- Closes the sump under a spray tank and passes liquid on to the pump. Taken off by hand, it drains the tank.
- Datum: the face that presses on the gasket; the tank is above it.
- Neck: plastic, external thread 48 mm x 3 mm pitch, 24 mm long, its rim 2 mm above the datum when shut.
- Gasket: foam ring, 32 mm inside and 48 mm outside, squeezed from 3 to 2 mm.
- Below: a bought G1/4 elbow with 7 mm of thread and a 17 mm hexagon.
- Pressure: about 0.03 bar from the liquid.
- Wet gloves, crop chemicals, -20 to 50 °C.
- Number needed: 300 a year.

This cap carries two threads, one worked by hand and one for a fitting. Acetal suits both: it runs smoothly on the neck's plastic and cuts cleanly. For 300 a year I turn it from bar and mill the grips, which saves a mould with an unscrewing core.

The G1/4 thread goes through a 10 mm floor, more than the elbow's 7 mm. Above the floor a 16 mm skirt holds 11 mm of thread, over three turns on the neck. Next to the gasket face a 5 mm relief gives the threading tool room to run out and the gasket a flat seat.

The outside is 58 mm. Ten shallow flutes, 1.7 mm deep, give wet gloves a grip and still leave 3 mm of wall beside the relief. With so little pressure that is ample.

The part in CadQuery (millimetres):

```python
"""Outlet cap."""

import math
import cadquery as cq

SUMP_D = 48
CAP_FLUTE_D = 20
CAP_FLUTE_DEPTH = 1.7
CAP_RELIEF = 5
OUTLET_D = 58
OUTLET_H = 26
OUTLET_FLOOR = 10
OUTLET_FLUTES = 10
G14_D = 13.16


def section(points, plane="XZ"):
    """The half section (radius, height) of a turned piece."""
    return cq.Workplane(plane).polyline(points).close()


def cap_inside(d, depth):
    """A cap's thread from its rim, and the relief next to the face that presses on the gasket."""
    return [(d / 2, depth), (d / 2, math.copysign(CAP_RELIEF, depth)), (d / 2 + 0.3, math.copysign(CAP_RELIEF, depth)), (d / 2 + 0.3, 0)]


OUTLET_OUTSIDE = [(OUTLET_D / 2 - 1, -OUTLET_FLOOR), (OUTLET_D / 2, 1 - OUTLET_FLOOR), (OUTLET_D / 2, OUTLET_H - OUTLET_FLOOR)]
OUTLET_FLUTE_R = (OUTLET_D + CAP_FLUTE_D) / 2 - CAP_FLUTE_DEPTH


def make_outlet_cap():
    """z = 0 is the face that presses on the gasket."""
    cap = section([*OUTLET_OUTSIDE, *cap_inside(SUMP_D, OUTLET_H - OUTLET_FLOOR), (G14_D / 2, 0), (G14_D / 2, -OUTLET_FLOOR)]).revolve(360, (0, 0), (0, 1))
    flutes = (
        cq.Workplane("XY")
        .polarArray(OUTLET_FLUTE_R, 0, 360, OUTLET_FLUTES)
        .circle(CAP_FLUTE_D / 2)
        .extrude(OUTLET_H, both=True)
    )
    return cap.cut(flutes)


result = make_outlet_cap()
```
